Where the left wing of a small aircraft meets the fuselage, it needs an end piece that lets it plug on and be held by one screw. Coordinates: x outward from the joint face, y from the leading edge, z from the flat underside.

- The wing's section is 160 mm in chord and 18.2 high. A skin of 0.5 mm is bonded round this piece.
- The 14 mm spar tube starts at the joint face, at y 46, z 9. It carries the bending.
- A 4 mm steel pin at y 105, z 6.5 must stand 6 mm into the fuselage and set the wing's angle.
- A 9 by 6 mm connector sits at y 60, z 9.
- The fuselage has a slot 12.4 mm wide, from z 3 to 8.4, centred at y 31. An upright M4 thread lies in it, 10 mm inboard of the joint.
- Twist from the wing: 0.7 N m.
- Up to 12 mm of span is free.
- 200 a year.

Spar and pin share the twist: 0.7 N m over the 59 mm between them is 12 N on the pin. The rib is 10 mm thick, which gives the pin 10 mm of bonded length. Its seat is reamed, because it sets the wing's angle.

The spar slides through a 14.2 mm bore with a small lead-in. The connector has a close rectangular opening beside it.

For the screw, a tongue 12 mm wide and 5 thick reaches 16 mm into the fuselage's slot. Its 4.5 mm hole takes the M4 from above, and the screw keeps the wing from sliding off.

Tongue, section and seats in one piece call for sintered PA12; milling would waste most of a block. Two pockets behind the spar save mass. They leave a 2 mm web at the joint face, a rim for the skin, and a solid 12 mm land round the pin.

The model, in CadQuery:

```python
"""Left root rib."""

from math import cos, radians, sin
import cadquery as cq

GLUE = 0.05
GAP = 0.2
CHORD = 160
SKIN_T, BEND_FLAT = 0.5, 0.6
WING_ARCS = [(100, 6), (12, 19), (2.2, 105), (20, 22), (50, 16), (110, 12), (365, 13)]  # radius and angle, from the underside round the nose
ROOT_X = 42
RIB_T = 10
SPAR = (46, 9)
SPAR_D = 14
WING_SCREW, TONGUE_W, TONGUE_Z = (32, 31), 12, (3, 8)
WING_PIN = (105, 6.5)
WING_PIN_D = 4
WING_PLUG = (60, 9)
PLUG_SIZE = (9, 6)
CORE_INSET = SKIN_T + GLUE


def block(x, y, z):
    """A box between two values on each axis."""
    return cq.Workplane("XY").box(x[1] - x[0], y[1] - y[0], z[1] - z[0], centered=False).translate((x[0], y[0], z[0]))


def about(middle, size):
    return middle - size / 2, middle + size / 2


def hole(part, plane, d, lead):
    """A through hole from the plane's origin, with a countersink of 90 degrees."""
    return part.copyWorkplane(plane).pushPoints([(0, 0)]).cskHole(d, d + 2 * lead, 90)


def wing_arcs(inset=0):
    """Start, middle and end of each arc of the section, inset from the outside."""
    arcs, point, heading, nose = [], cq.Vector(0, 0), 0, 0
    outward = lambda angle: cq.Vector(-sin(radians(angle)), -cos(radians(angle)))
    for radius, angle in WING_ARCS:
        centre = point - outward(heading) * radius
        arcs.append([centre + outward(heading + angle * share) * (radius - inset) for share in (0, 0.5, 1)])
        if heading < 90 < heading + angle:
            nose = centre.x - radius
        heading += angle
        point = centre + outward(heading) * radius + outward(heading + 90) * BEND_FLAT
    return [[(p.x - nose, p.y) for p in arc] for arc in arcs]


def wing_back(y, inset=0):
    """A point of the straight run from the last arc to the trailing edge."""
    start, fall = wing_arcs(inset)[-1][-1], radians(sum(angle for _, angle in WING_ARCS) - 180)
    return y, start[1] - sin(fall) * (y - start[0]) / cos(fall)


def wing_prism(x, inset, end=CHORD - 5):
    """The section between two values of x, inset from the outside."""
    section = cq.Workplane("YZ", origin=(x[0], 0, 0)).moveTo(end, inset)
    for start, middle, stop in wing_arcs(inset):
        section = section.lineTo(*start).threePointArc(middle, stop)
    return section.lineTo(*wing_back(end, inset)).close().extrude(x[1] - x[0])


def make_left_root_rib():
    """Its tongue reaches into the fuselage and takes the wing screw. Here x runs from the aircraft's middle, so the joint face lies at x = 42."""
    x = (ROOT_X, ROOT_X + RIB_T)
    tongue = (
        cq.Workplane("XY", origin=(0, 0, TONGUE_Z[0]))
        .pushPoints([(WING_SCREW[0] + 6, WING_SCREW[1])])
        .slot2D(12 + TONGUE_W, TONGUE_W)
        .pushPoints([WING_SCREW])
        .circle(2.25)
        .extrude(TONGUE_Z[1] - TONGUE_Z[0])
    )
    part = wing_prism(x, CORE_INSET).union(tongue)
    for y in ((68, 99), (111, 138)):
        pocket_x = (ROOT_X + 2, x[1])
        part = part.cut(wing_prism(pocket_x, 2, 140).intersect(block(pocket_x, y, about(0, CHORD))))
    part = hole(part, cq.Workplane("YZ", origin=(x[1], *SPAR)), SPAR_D + GAP, 0.4)
    part = hole(part, cq.Workplane("ZY", origin=(ROOT_X, *WING_PIN)), WING_PIN_D + 0.1, 0.3)
    return part.cut(block(x, about(WING_PLUG[0], PLUG_SIZE[0] + 0.3), about(WING_PLUG[1], PLUG_SIZE[1] + 0.3)))


result = make_left_root_rib()
```
